- An M10 bolt fixes a motor bracket to a truck cab through a rubber grommet. This piece takes the bolt's clamping, so that the rubber is not crushed.
- Bolt tension: about 27 kN.
- Grommet: bore 15.2 mm, free height 13.5 mm, of which 2.5 mm is the bracket's sheet and 11 mm the two rubber lips. The lip on the bolt-head side tapers from 27 to 25 mm in diameter, and its end is rounded.
- The lips should be squeezed by 10 to 20%.
- It is pushed in from the bolt-head side before the bracket goes to the truck, and must stay in.
- Wet and salty surroundings.
- Needed: 90,000 a year.

A flanged tube does both jobs: the tube stops the bolt and the flange presses on the rubber. It is cold formed from C10C steel, pierced, and zinc plated against the salt.

The bore is 11 mm for the M10 bolt. The outside is 16 mm, 0.8 more than the grommet's bore, so the rubber holds it until it is bolted. From flange to end is 12 mm; that takes 1.5 mm out of 11 mm of rubber, or 14%. The flange is 25 mm across, which covers the end of the lip it presses, and 2 mm thick.

The wall has 106 mm², so 27 kN gives 255 MPa, which the cold-worked steel should carry. The rounded end bears on only 68 mm², about 400 MPa. It may bed in slightly, so the bolt's tension needs checking after a first tightening.

CAD program (OpenSCAD, mm):

```openscad
// Spacer.

$fn = 96;

SPACER_D = 16; // for M10 cab bolts, ISO 273
SPACER_BORE = 11;
SPACER_L = 12;
SPACER_FLANGE_D = 25; // under the bolt's head; it and the cab squeeze the grommet's lips by 14%
SPACER_FLANGE = 2;

r = SPACER_D / 2;
flange = SPACER_FLANGE_D / 2;
fillet = 0.5;
top_fillet = 0.8;

// Points of a quarter arc, from angle a to angle b
function arc(centre, radius, a, b, n = 24) =
    [for (i = [0:n]) centre + radius * [cos(a + (b - a) * i / n), sin(a + (b - a) * i / n)]];

rotate_extrude()
    polygon(concat(
        [[SPACER_BORE / 2, -SPACER_FLANGE]],
        arc([flange - fillet, -SPACER_FLANGE + fillet], fillet, -90, 0),
        arc([flange - fillet, -fillet], fillet, 0, 90),
        arc([r + fillet, fillet], fillet, 270, 180),
        arc([r - top_fillet, SPACER_L - top_fillet], top_fillet, 0, 90),
        [[SPACER_BORE / 2, SPACER_L]]
    ));
```
